A welding torch's holder rests with three steel pins in the vees of a steel cap, which is fixed in the housing. In a crash it tilts, and lifts pins out of their vees. We need the ring that rests on those pins, rises with them and works a stop switch. It must also insulate the live connector, which it surrounds, from the metal housing. The holder touches that housing through its pins, and has its own insulation from the live parts.

Heights count from the tops of the pins, which reach out to radius 26.5 mm. The holder's head is 42 mm across and ends at 3.5 mm. The housing bore is 54 mm, with a ledge at 28.5. The switch lever rests at 25.5, on radius 21. A live connector 18 mm across stands in the centre.

Two springs, 4.5 mm across and 17 long when fitted, press down from 30.5 mm at radius 21, on opposite sides. Together they give 18 N. The ring must be free to rise 3 mm. It gets warm from welding. Quantity: 150 a year.

The ring is a thick cup, turned from phenolic laminate because it has to insulate in a warm place and slide freely. Its outside is 53.8 mm, 0.2 under the bore.

The rim bears on the pins between radius 23 and 26.5. Inside it, a 46 mm recess, 8.5 deep, clears the holder's head by 2 mm at the side and 5 mm on top. Only the pins can therefore lift the ring. The 28 mm hole leaves 5 mm round the live connector.

The flat top stands at 25.5 mm, where the lever rests, and leaves exactly the 3 mm of rise below the ledge. The springs are longer than the space above it, so they stand in two pockets, 5 mm across and 12 deep.

The ring weighs about 45 g. The springs hold it down with some forty times that, so the arm's own movements shouldn't open the switch.

The part in build123d (millimetres):

```python
"""Collet insulator, drawn the right way up. The tops of the pins lie at z = -118.5."""

import math
from collections import namedtuple
from build123d import *

STOCK = 3  # machining allowance on castings
LEAD_IN = 0.6
KEY = {8: (3, 1.4), 10: (3, 1.4), 14: (5, 2.3), 22: (6, 2.8)}  # DIN 6885: shaft, then key width and depth in the hub
DRILL_POINT = 140


def tip(gear):
    return gear.module * (gear.teeth + 2) / 2


def top(x=0, y=0, z=0):
    return Plane((x, y, z), (1, 0, 0), (0, 0, 1))


def right(x=0, y=0, z=0):
    return Plane((x, y, z), (1, 0, 0), (0, -1, 0))


def front(x=0, y=0, z=0):
    return Plane((x, y, z), (0, 1, 0), (1, 0, 0))


def polar(radius, angle):
    return radius * math.cos(math.radians(angle)), radius * math.sin(math.radians(angle))


def ring(pcd, count, start=0):
    return [polar(pcd / 2, start + 360 * k / count) for k in range(count)]


def rect(u0, u1, v0, v1, radius=0):
    return [(u0, v0, radius), (u1, v0, radius), (u1, v1, radius), (u0, v1, radius)]


ADD, CUT = Mode.ADD, Mode.SUBTRACT
ALONG = {"x": (1, 0, 0), "y": (0, 1, 0), "z": (0, 0, 1)}


def across(axis, at):
    return {"x": front(x=at), "y": right(y=at), "z": top(z=at)}[axis]


def outline(corners, plane=Plane.XY):
    with BuildSketch(plane, mode=Mode.PRIVATE) as sketch:
        with BuildLine():
            Polyline(*[corner[:2] for corner in corners], close=True)
        make_face()
        for u, v, *radius in corners:
            if any(radius):
                fillet(sketch.vertices().sort_by_distance((u, v, 0))[0], radius[0])
    return sketch.sketch


def broken(solid, axis, edge):
    """Rounds the rims of an extrusion: one radius for both ends, or (low end, high end)."""
    for end, radius in zip((0, -1), edge if isinstance(edge, tuple) else (edge, edge)):
        if radius:
            solid = solid.fillet(radius, solid.faces().sort_by(Axis((0, 0, 0), ALONG[axis]))[end].edges())
    return solid


def slab(axis, corners, start, end, edge=0, mode=ADD):
    solid = extrude(outline(corners, across(axis, start)), amount=end - start, dir=ALONG[axis], mode=Mode.PRIVATE).solid()
    add(broken(solid, axis, edge), mode=mode)


def turned(profile, plane=Plane.XY, mode=ADD):
    """A revolve of (radius, height) corners about the normal of the plane."""
    section = outline(profile, Plane(plane.origin, plane.x_dir, -plane.y_dir))
    revolve(section, axis=Axis(plane.origin, plane.z_dir), mode=mode)


def teeth(gear, start):
    """Cuts involute teeth, 20 degrees, into a blank that is turned to the tip circle."""
    pitch_r = gear.module * gear.teeth / 2
    base_r, root_r, out_r = pitch_r * math.cos(math.radians(20)), pitch_r - 1.25 * gear.module, tip(gear) + 0.25

    def half_gap(r):
        pressure = math.acos(min(base_r / r, 1))
        involute = math.tan(pressure) - pressure - (math.tan(math.radians(20)) - math.radians(20))
        return 90 / gear.teeth + math.degrees(involute + gear.backlash / (2 * pitch_r))

    low_r = max(base_r, root_r)
    with BuildSketch(mode=Mode.PRIVATE) as gap:
        with BuildLine():
            for side in (1, -1):
                ThreePointArc(*[polar(r, side * half_gap(r)) for r in (low_r, pitch_r, out_r)])
                if low_r > root_r:
                    Line(polar(root_r, side * half_gap(low_r)), polar(low_r, side * half_gap(low_r)))
            for r in (root_r, out_r):
                Line(polar(r, half_gap(r)), polar(r, -half_gap(r)))
        make_face()
    cutter = extrude(gap.sketch, amount=gear.width, dir=(0, 0, 1), mode=Mode.PRIVATE)
    with Locations((0, 0, start)):
        with PolarLocations(0, gear.teeth, start_angle=180 / gear.teeth):
            add(cutter, mode=CUT)


Cut = namedtuple("Cut", "kind note at points d depth cored through pitch", defaults=(0, False, 0))


def sunk(note, at, points, d, height=STOCK):
    """Spot faces or counterbores, from this height down to the face."""
    return Cut("sink", note, at, points, d, height)


def pilot_hole(cut):
    """Diameter and full depth of the drill that goes before a tap or reamer."""
    if cut.kind == "ream":
        return cut.d - 0.1, cut.depth + 0.6
    return round(cut.d - cut.pitch + 0.01, 1), cut.depth + (0 if cut.through else 3 * cut.pitch)


def cut_profile(cut):
    r = cut.d / 2
    if cut.kind in ("face", "sink"):
        return [(0, 0), (r, 0), (r, cut.depth + 0.5), (0, cut.depth + 0.5)]
    if cut.kind == "step":
        return rect(cut.cored / 2, r, 0, cut.depth + 0.5)
    if cut.kind == "bore":
        return [(0, -cut.depth), (r, -cut.depth), (r, -LEAD_IN), (r + LEAD_IN, 0), (0, 0)]
    if cut.kind == "cone":
        return [(0, -cut.depth - 1), (r, -cut.depth - 1), (r, r - CONE_SEAT / 2), (CONE_SEAT / 2, 0), (0, 0)]
    if cut.through:
        return [(0, -cut.depth - 1), (r, -cut.depth - 1), (r, 0), (0, 0)]
    drill, deep = pilot_hole(cut)
    point = drill / 2 / math.tan(math.radians(DRILL_POINT / 2))
    shoulder = [(r, -deep)] if cut.kind == "ream" else [(drill / 2, -deep), (drill / 2, -cut.depth), (r, -cut.depth)]
    return [(0, -deep - point), *shoulder, (r, 0), (0, 0)]


def groove(cut):
    start, way = Vector(cut.points[0]), Vector(cut.points[1]) - Vector(cut.points[0])
    along = cut.at.location * Location(start, math.degrees(math.atan2(way.Y, way.X)))
    if cut.kind == "vee":
        return along * extrude(outline([(0, -cut.depth), (cut.depth, 0), (-cut.depth, 0)], front()), amount=way.length, dir=(1, 0, 0), mode=Mode.PRIVATE).solid()
    with BuildSketch(top(way.length / 2), mode=Mode.PRIVATE) as slot:
        SlotCenterToCenter(way.length, cut.d)
    return along * extrude(slot.sketch, amount=-cut.depth, mode=Mode.PRIVATE).solid()


def machine(cuts):
    """Takes the listed features off the part: faces first, then seats, then holes."""
    for kinds in (("flat", "pocket"), ("face", "step"), ("bore",), ("sink", "slot", "vee"), ("drill", "cone", "ream", "tap")):
        tools = []
        for cut in (c for c in cuts if c.kind in kinds):
            if cut.kind in ("flat", "pocket"):
                tools += extrude(outline(cut.points, cut.at), amount=cut.depth + 0.5, dir=cut.at.z_dir, mode=Mode.PRIVATE).solids()
            elif cut.kind in ("slot", "vee"):
                tools.append(groove(cut))
            else:
                tool = revolve(outline(cut_profile(cut), Plane.XZ), axis=Axis.Z, mode=Mode.PRIVATE).solid()
                tools += [tool.moved(cut.at.location * Pos(*point)) for point in cut.points]
        if tools:
            add(tools, mode=CUT)


CONE_SEAT = 4.4


def chamfered(profile, size=LEAD_IN):
    """Breaks every outside corner of an anticlockwise (radius, height) profile that is square."""
    corners = []
    for before, here, after in zip(profile[-1:] + profile, profile, profile[1:] + profile):
        a, b = (Vector(here) - Vector(before)).normalized(), (Vector(after) - Vector(here)).normalized()
        square = here[0] > 0 and a.cross(b).Z > 0.99
        corners += [tuple(Vector(here) + way * size)[:2] for way in (-a, b)] if square else [here]
    return corners


SENSOR_D = 54
SEAT_Z = -121
SEAT_PIN_D = 5
TRIP_SPRINGS = ring(42, 2, 90)
TRIP_POCKET = -105
COLLET_TOP = -115
TRIP_TOP = -93
COLLET_INSULATOR_PROFILE = chamfered([
    (23, SEAT_Z + SEAT_PIN_D / 2), (SENSOR_D / 2 - 0.1, SEAT_Z + SEAT_PIN_D / 2), (SENSOR_D / 2 - 0.1, TRIP_TOP), (14, TRIP_TOP), (14, COLLET_TOP + 5), (23, COLLET_TOP + 5)])
COLLET_INSULATOR_CUTS = [sunk("spring pockets", top(z=TRIP_POCKET), TRIP_SPRINGS, 5, TRIP_TOP - TRIP_POCKET)]
profile = COLLET_INSULATOR_PROFILE
cuts = COLLET_INSULATOR_CUTS
gear = None
gear_at = 0
keyed = 0
grooves = ()

with BuildPart() as piece:
    turned(profile)
    for recess in grooves:
        turned(rect(*recess), mode=CUT)
    if gear:
        teeth(gear, gear_at)
    if keyed:
        wide, deep = KEY[keyed]
        slab("z", rect(0, keyed / 2 + deep, -wide / 2, wide / 2), -60, 60, mode=CUT)
    machine(cuts)

result = piece.part
```
